- The axle on which a folding motor pod swings through 90°, a few thousand times at most.
- Datum: the middle of the hinge. Two plastic ears of the body begin about 4.4 mm either side and end at 6.15 mm. Both are drilled 1.5 mm in one line.
- Two pod lugs lie between them, from 2.0 to 4.1 mm either side, bored 1.7 mm and free to turn.
- A spring coil with a 2.4 mm bore surrounds the middle and must not rub.
- Worst load: 45 N across the axle from the two lugs, when the open pod is knocked.
- It goes in from one end, must not work out, and must not stand proud.
- Dry, indoor use. 400,000 a year.

At 400,000 a year the pin should come from wire with almost no waste. It is cut from 1.5 mm C10C steel and pointed at both ends in one blow, then knurled and blackened.

Each side carries 22.5 N over about 2 mm between lug and ear. That is 45 N·mm, or 136 MPa in bending, which mild steel takes.

A length of 11.5 mm gives about 1.2 mm of bearing in each ear, not counting the point, and leaves the ends 0.4 mm below the surface. Only the last 1.2 mm is knurled, to a mean 1.53 mm, and it bites in one ear. The plain shank can therefore slide through the first ear and both lugs without tearing them. Points of 0.15 mm help it find each hole.

The model, in CadQuery:

```python
"""Hinge pin. z runs along it from the plain end, which goes in first; the middle of the hinge is at z = 5.75. The other end is knurled to 1.6 over the crests and bites in the ear; the band is drawn plain at its mean diameter"""

import cadquery as cq

PIN_D = 1.5
PIN_L, PIN_POINT, KNURL_D, KNURL_L = 11.5, 0.15, 1.53, 1.2


def turned(*profile):
    """A profile of (radius, z) points revolved about z."""
    return cq.Workplane("XZ").polyline(profile).close().revolve(360, (0, 0), (0, 1))


def pin_profile():
    shank, knurl, end = PIN_D / 2, KNURL_D / 2, PIN_L - PIN_POINT
    return [(0, 0), (shank - PIN_POINT, 0), (shank, PIN_POINT), (shank, end - KNURL_L - PIN_POINT), (knurl, end - KNURL_L), (knurl, end), (knurl - PIN_POINT, PIN_L), (0, PIN_L)]


result = turned(*pin_profile())
```
